A robot hand's thumb swings ±90° in a slot of the palm, and this piece carries its root. The datum is the middle of the swing axis. The root is 22 mm across and 21.4 wide, or 21.9 over its bushes, turns on a 3 mm pin, and has a groove in each end for a 2 mm stop pin 5.3 mm behind the axis. Four slots for the cords' pulleys cut into it from behind, 2.05 and 6.15 to each side of the middle. The palm's frame, 6 mm thick, ends 20 mm behind the axis, with M2.5 threads 24 mm behind and 11.25 to each side. Six cords of 0.8 mm arrive from there in 2 mm sheaths that must end here: 5.6 above the mid-plane at -2.05, 6.15 and 10.15 along the axis, and the same turned half round. A 0.6 mm sensor lead passes 3.8 above, at 7.75. Three cords pull 230 N each at once; the stops can take 4.1 N m. The palm's cover leaves 30.4 mm of width, and 16.2 of thickness, or 8.2 beside the root and 42 over the screws' heads. Build rate: 200 a year.

The root needs support at both ends and the sheaths need something solid to push on, so one milled block of 7075 does both: a base 30 × 16 × 7 mm with two arms, 22 mm apart inside.

The arms are 8 mm wide and 4 thick, and thin toward their noses. Three cords press the root back with 690 N. When all three lie toward one end, that arm takes 345 + 230 × 18.35 / 26 = 507 N. At the stop pin's hole that is 507 / ((8 - 2) × 4) = 21 MPa. The swing pin is pressed into 2.98 mm bores. At the stops, 4.1 N m at 5.3 mm puts 390 N on each pin.

Each sheath ends in a 2.1 mm seat, 3 deep, from which a 1.2 mm hole leads the cord on. The lead has a hole of its own. The front face stands 11.4 mm from the axis, 0.4 clear of the root, and has four flutes.

Two ears, 3 mm thick, lie on opposite faces of the frame and grip it between them.

CAD program (build123d, mm):

```python
"""Thumb yoke. The origin is the middle of the swing axis; x runs forward, y up from the mid-plane, z along the axis."""

from build123d import *

CLEAR = {1.6: 1.8, 2: 2.2, 2.5: 2.7, 3: 3.4, 4: 4.5, 5: 5.3, 6: 6.6, 12: 12.2}
CORD_HOLE, SHEATH_SEAT, SEAT_DEPTH = 1.2, 2.1, 3
PIN_BORE = 2.98
SLOT_W = 22
SLOT_END = 13
FRAME_T = 6
YOKE_T, YOKE_BASE, YOKE_W, YOKE_ARM_T, YOKE_NOSE, YOKE_NOSE_W = 16, 7, 30, 8, 3.2, 25.2
EAR_L = 8
EAR_W = 7.5
EAR_T = 3
YOKE_FACE, FLUTE_X, FLUTE_D = -11.4, -12.2, 2.6  # four flutes face the root's slots
DRUM_R = 5.6
COMB_W = 19.2
COMB_PITCH = 4.1
COMB_SLOT = 2.4
COMB_SLOTS = [COMB_PITCH * (k - 1.5) for k in range(4)]
SWING_DRUM_W = 1.1
LEAD_LANE = 0.8
SWING_STOP_R = 5.3
STOP_PIN = 2
YOKE_WAYS = [(side * DRUM_R, side * z) for side in (1, -1) for z in (COMB_SLOTS[1], COMB_SLOTS[3], (COMB_W + SWING_DRUM_W) / 2)]
YOKE_WIRE = (3.8, COMB_SLOTS[3] + (COMB_SLOT + LEAD_LANE) / 2)
CUT = Mode.SUBTRACT
UNDER = (Align.CENTER, Align.CENTER, Align.MAX)


def span(x0, x1, y0, y1):
    return Polygon((x0, y0), (x1, y0), (x1, y1), (x0, y1), align=None)


YOKE_BACK = -SLOT_END - YOKE_BASE
YOKE_SCREW = (YOKE_BACK - EAR_L / 2, (YOKE_W - EAR_W) / 2)

plan = Plane((0, 0, 0), (1, 0, 0), (0, -1, 0))
arm = [(-SLOT_END, SLOT_W / 2), (YOKE_NOSE, SLOT_W / 2), (YOKE_NOSE, YOKE_NOSE_W / 2), (-1, YOKE_W / 2), (-SLOT_END, YOKE_W / 2)]
with BuildPart() as yoke:
    with BuildSketch(plan):
        span(YOKE_BACK, -SLOT_END, -YOKE_W / 2, YOKE_W / 2)
        span(-SLOT_END, YOKE_FACE, -SLOT_W / 2, SLOT_W / 2)
        with Locations([(FLUTE_X, z) for z in COMB_SLOTS]):
            Circle(FLUTE_D / 2, mode=CUT)
    extrude(amount=YOKE_T / 2, both=True)
    with BuildSketch(plan):
        Polygon(*arm, align=None)
        mirror(about=Plane.XZ)
    extrude(amount=YOKE_ARM_T / 2, both=True)
    for side in (1, -1):  # an ear on each face of the frame
        with BuildSketch(plan.offset(side * FRAME_T / 2)):
            with Locations((YOKE_SCREW[0], side * YOKE_SCREW[1])):
                Rectangle(EAR_L, EAR_W)
                Circle(CLEAR[2.5] / 2, mode=CUT)
        extrude(amount=side * EAR_T)
    Hole(PIN_BORE / 2)
    with Locations((-SWING_STOP_R, 0)):
        Hole(STOP_PIN / 2 - 0.01)
    with Locations([Plane((YOKE_BACK, y, z), z_dir=(-1, 0, 0)) for y, z in YOKE_WAYS]):
        Cylinder(SHEATH_SEAT / 2, SEAT_DEPTH, align=UNDER, mode=CUT)
    with Locations([Plane((YOKE_BACK, y, z), z_dir=(-1, 0, 0)) for y, z in YOKE_WAYS + [YOKE_WIRE]]):
        Cylinder(CORD_HOLE / 2, YOKE_FACE - YOKE_BACK, align=UNDER, mode=CUT)

result = yoke.part
```
